A tendon swings the thumb of a robot hand about its root. It consists of two strands, one for each direction, and the driven pulley is in two halves so that slack can be taken up. This is the half that is fixed to the thumb's carrier. Yearly need: three.

- The strand is 0.7 mm thick, with a 1.6 mm ball at its end, and pulls with 53 N. Students must be able to hook it in from the side, with the pulley in place.
- The motor's pulley is 10 mm in diameter. The ratio should be about 1.75, measured at the strand's centre.
- The carrier has a 9.05 mm seat on the axis, free to a depth of 3.5 mm, where a bearing begins. It has M2 threads 6.3 mm to each side.
- The other half is a drum with a flat face and a central M3 countersunk screw. It is turned against this one, then clamped.
- The torque is 0.5 N m.

The ratio gives the drum's diameter: 1.75 × (10 + 0.7) - 0.7 = 18 mm. One lane 1.2 mm wide is enough for a single strand, and a 20 mm flange keeps it from running off toward the carrier. The other side is open and flat, for the second half.

A 9 mm spigot, 3.4 mm long, centres the pulley in the carrier and stops 0.1 mm short of the bearing. Two countersunk M2 screws hold it and carry 0.5 / 0.0126 = 40 N each. Their heads are flush with the front face, so the second half sits flat on it. A central M3 thread clamps that half once both strands are taut.

The ball's seat is a keyhole, 1.7 mm deep, open to the face and to the rim. The ball goes in from the rim, and its way in leans away from the pull, so a taut strand holds itself.

The part is turned in 7075-T6 and anodised black. Keyhole and screw holes are milled with it held on its spigot.

The model, in build123d:

```python
"""Carrier pulley. The half that is screwed to the carrier; z = 0 is the flat face that meets the other half, and its spigot points to +z."""

import math
from collections import namedtuple
from build123d import *

def polar(radius, angle, centre=(0, 0)):
    return (centre[0] + radius * math.cos(math.radians(angle)), centre[1] + radius * math.sin(math.radians(angle)))


def heading(a, b):
    return math.degrees(math.atan2(b[1] - a[1], b[0] - a[0]))


PLAY = 0.1  # between faces that run on each other
LEAD = 0.3  # lead-in chamfer
CLEAR = {1.6: 1.8, 2: 2.2, 3: 3.4, 4: 4.5}
SINK = {1.6: 3.1, 2: 4.5, 3: 6.75, 4: 9}  # countersinks
Bearing = namedtuple("Bearing", "bore d w")
BEARINGS = {"MR63": Bearing(3, 6, 2), "683": Bearing(3, 7, 2), "MF74": Bearing(4, 7, 2), "684": Bearing(4, 9, 2.5), "694": Bearing(4, 11, 4)}
BALL_SEAT, ROPE_SLOT, ROPE_GAP, ENTRY_LEAN = 1.7, 1.1, 0.9, 30  # for balls of 1.6
KEYHOLE_ANGLE = 115  # the strands cross in lanes of their own, and stay wound for 150 degrees each way from the middle of a drum's travel
CARRIER_PULLEY_D = 18
LANE = 1.2
UPPER_SIDE, UPPER_DEPTH, LANE_GAP = -1, 2, 0.7  # in a drum with two lanes the upper strand's keyhole ends under its ball, and the rope's gaps end above that strand
CARRIER_X = -95.5
BLOCK_T = 6.5
PULLEY_SCREW_Y = 6.3
BLOCK_LIP = 0.5
THUMB_SHAFT_X = CARRIER_X + BLOCK_T - BLOCK_LIP - BEARINGS["684"].w
CARRIER_FLANGE = 20
CARRIER_RIM_T = 1.6


def outward(a, b):
    """The heading of the normal on the tangent from one circle (x, y, r) to the next."""
    return heading(a, b) - math.degrees(math.acos((a[2] - b[2]) / math.dist(a[:2], b[:2])))


def wrap(*circles):
    """The outline round circles (x, y, r), taken anticlockwise; r = 0 is a corner, r < 0 a hollow."""
    normals = [outward(a, b) for a, b in zip(circles, circles[1:] + circles[:1])]
    with BuildSketch() as sketch:
        with BuildLine():
            for k, here in enumerate(circles):
                after, r = circles[(k + 1) % len(circles)], here[2]
                if r:
                    turn = (normals[k] - normals[k - 1]) % 360 - (360 if r < 0 else 0)
                    ThreePointArc(*(polar(r, normals[k - 1] + turn * part, here) for part in (0, 0.5, 1)))
                Line(polar(r, normals[k], here), polar(after[2], normals[k], after))
        make_face()
    return sketch.sketch


def handed(back, *points):
    """The points (x, y, r) of an outline, or their mirror image in y if back is negative."""
    return points if back > 0 else tuple((x, -y, r) for x, y, r in reversed(points))


def pad(sketch, start, end, plane=Plane.XY, mode=Mode.ADD):
    extrude(plane.offset(start) * sketch, end - start, dir=plane.z_dir, mode=mode)


def pocket(sketch, start, end, plane=Plane.XY):
    pad(sketch, start, end, plane, Mode.SUBTRACT)


def profile(*points):
    """Half a section (diameter, z), to be revolved about z."""
    with BuildSketch(Plane.XZ) as sketch:
        Polygon(*[(d / 2, z) for d, z in points], align=None)
    return sketch.sketch


def turned(*points):
    revolve(profile(*points), Axis.Z)


def stepped(*steps, lead=LEAD):
    """A turned shaft from (diameter, from, to) steps, chamfered at both ends."""
    points = [point for d, z0, z1 in steps for point in ((d, z0), (d, z1))]
    (d0, z0), (d1, z1) = points[0], points[-1]
    turned((0, z0), (d0 - 2 * lead, z0), (d0, z0 + lead), *points[1:-1], (d1, z1 - lead), (d1 - 2 * lead, z1), (0, z1))


def hole(d, at, depth, way=(0, 0, -1), lead=0.0, core=None):
    """A hole from the point at; lead chamfers its mouth, and core is the (diameter, depth) of the pilot below a thread."""
    mouth = [(d + 2 * lead, 0), (d, lead)] if lead else [(d, 0)]
    floor = [(core[0], depth), core, (0, core[1])] if core else [(0, depth)]
    plane = Plane(origin=at, z_dir=way)
    revolve(plane.location * profile((0, 0), *mouth, (d, depth), *floor), Axis(at, way), mode=Mode.SUBTRACT)


def countersunk(d, at, depth, way=(0, 0, -1)):
    hole(CLEAR[d], at, depth, way, lead=(SINK[d] - CLEAR[d]) / 2)


def keyhole(d, side, depth=None):
    """The cuts of a strand's anchor, each with its depth under the drum's face: the ball's way in from the rim, and the gap by which the rope follows it and leaves along a chord.
    A drum with two lanes is cut deeper, for each strand to its own lane, and has a slot that takes the rope down there."""
    if depth and side == UPPER_SIDE:
        depth = UPPER_DEPTH
    r, half, out = d / 2 - BALL_SEAT, BALL_SEAT / 2, d / 2 + 1
    wall = r - ROPE_SLOT / 2 + half
    cuts = {"ball's way": (wrap((r, 0, half), (*polar(2 * BALL_SEAT, side * ENTRY_LEAN, (r, 0)), half)), depth or BALL_SEAT),
            "rope's gap": (wrap(*handed(side, (wall, 0, half), (wall, -out, half), (out, -out / 2, half), (out, 0, half))), LANE_GAP if depth else ROPE_GAP)}
    if depth:
        cuts["rope's slot"] = wrap((r, 0, ROPE_SLOT / 2), (r, -side * out, ROPE_SLOT / 2)), depth
    return {what: (Rot(0, 0, side * KEYHOLE_ANGLE) * sketch, deep) for what, (sketch, deep) in cuts.items()}


def anchors(d, side, face, way, depth=None):
    """Cuts a keyhole into a drum's face, upward (1) or downward (-1)."""
    for sketch, deep in keyhole(d, side, depth).values():
        pocket(sketch, *sorted((face, face + way * deep)))


back = LANE + CARRIER_RIM_T
top = back + THUMB_SHAFT_X - CARRIER_X - PLAY
with BuildPart() as part:
    stepped((CARRIER_PULLEY_D, 0, LANE), (CARRIER_FLANGE, LANE, back), (BEARINGS["684"].d, back, top), lead=0.1)
    anchors(CARRIER_PULLEY_D, 1, 0, 1)
    hole(3, (0, 0, top), top)
    for side in (-1, 1):
        countersunk(2, (side * PULLEY_SCREW_Y, 0, 0), back, (0, 0, 1))

result = part.part
```
